The frame that hangs a harvester head from its rotator is a welded box with a neck that leans forward at 45 degrees. We need the sloping plates that close the neck left and right.

Measure from the tilt pins' axis and the frame's middle plane. On each side the plate runs from the top of a leg (378 to 398 mm out, 765 mm up) to the underside of the rotator's flange (990 mm up, 160 mm out at its edge). It fits between a front and a back skin. Their inner faces are 200 mm apart measured horizontally. At 765 mm up they lie 15 mm in front of the axis and 185 mm behind it, and above that they move forward 1 mm for each mm of height.

Head and stem hang on the neck with about 21 kN in the rotator's axis, 125 mm in front of the tilt pins' axis, and the rotator twists it with 2.9 kNm. 600 a year.

Since both skins lean the same way, the plate between them is a flat parallelogram. It needs no bend, and turned over it fits the other side, so one blank serves both.

It is 325 mm long up the slope and 194 mm wide. The 6 mm less than the skins' distance is needed because the plate has thickness: its lower face meets the leaning front skin further back than its upper face does.

I use 8 mm S355, cut by laser and welded on all four edges. If these two plates alone carried the load, each would take 10.5 kN / sin 42° = 16 kN along its slope. Over 194 × 8 mm that is 10 MPa. The middle of the plate's foot lies 82 mm behind the tilt pins' axis, so the load pulls 125 + 82 = 207 mm in front of it and also bends the plate in its own plane, with 16 kN × 207 mm = 3.3 kNm. Over 8 × 194² / 6 = 50 200 mm³ that adds 66 MPa, which makes 76 MPa across the foot at its front corner. The front edge leans 34° from the slope, and along it the stress is 76 / cos² 34° = 111 MPa. That is a third of the steel's 355 MPa, so there is room for jerks of the crane up to three times the load. Their main use is to close the box, which makes the neck stiff against the rotator's twist. The lower edge rests on the leg; the upper one stops 0.2 mm under the flange.

The part in build123d (millimetres):

```python
"""Tilt roof, the right one, drawn flat: x runs up the slope from the foot, y back from the tilt axis, and z from the upper face down into the box."""

import math
from build123d import *

HEIGHT = 1680
TILT_Z = 665
DECK_T = 25
GAP = 0.2  # a side, where one welded piece sits in or round another
LEG_X = 378
TILT_FRONT = -15
TILT_BACK = 185
TILT_SKIN = 8
ARCH_Z, FLANGE_Z, FLANGE_HALF = 745, HEIGHT - TILT_Z, 160
NECK_LEAN = 45


def outline(*corners):
    """A closed outline: (x, y) is a sharp corner, (x, y, r) a rounded one, and with any fourth item it is a circle that the outline wraps."""
    if sum(a[0] * b[1] - a[1] * b[0] for a, b in zip(corners, corners[1:] + corners[:1])) < -1e-6:
        corners = corners[::-1]

    def tangents(circles):
        for (a, ra), (b, rb) in zip(circles, circles[1:] + circles[:1]):
            angle = math.atan2((b - a).Y, (b - a).X) - math.asin((rb - ra) / (b - a).length)
            left = Vector(-math.sin(angle), math.cos(angle))
            yield a - left * ra, b - left * rb

    circles = [(Vector(c[0], c[1]), c[2] if len(c) == 4 else 0) for c in corners]
    ways = [(end - start).normalized() for start, end in tangents(circles)]
    for k, corner in enumerate(corners):
        if len(corner) == 3:
            u, v = -ways[k - 1], ways[k]
            inward = (u + v).normalized() * (corner[2] / math.sin(math.radians(u.get_angle(v)) / 2))
            circles[k] = (circles[k][0] + inward, math.copysign(corner[2], v.cross(u).Z))
    runs, edges = list(tangents(circles)), []
    for (start, end), (following, _) in zip(runs, runs[1:] + runs[:1]):
        edges.append(Edge.make_line(start, end))
        if (following - end).length > 1e-6:
            edges.append(Edge.make_tangent_arc(end, (end - start).normalized(), following))
    return Face(Wire(edges))


ARCH_TOP = ARCH_Z + TILT_SKIN
FLANGE_UNDER = FLANGE_Z - DECK_T
ROOF = ((LEG_X + 14, ARCH_TOP + 18), (FLANGE_HALF - 8, FLANGE_UNDER - GAP))
KNEE_Z = ARCH_TOP + 12


def neck_reach(z):
    """How far the neck has come forward at this height."""
    return (z - KNEE_Z) * math.tan(math.radians(NECK_LEAN))


length = math.dist(*ROOF)
drop, ends = TILT_SKIN * (ROOF[0][0] - ROOF[1][0]) / length, ((0, ROOF[0][1]), (length, ROOF[1][1]))
with BuildPart() as plate:
    extrude(outline(*[(x, TILT_FRONT - neck_reach(z - drop)) for x, z in ends], *[(x, TILT_BACK - neck_reach(z)) for x, z in ends[::-1]]), TILT_SKIN)

result = plate.part
```
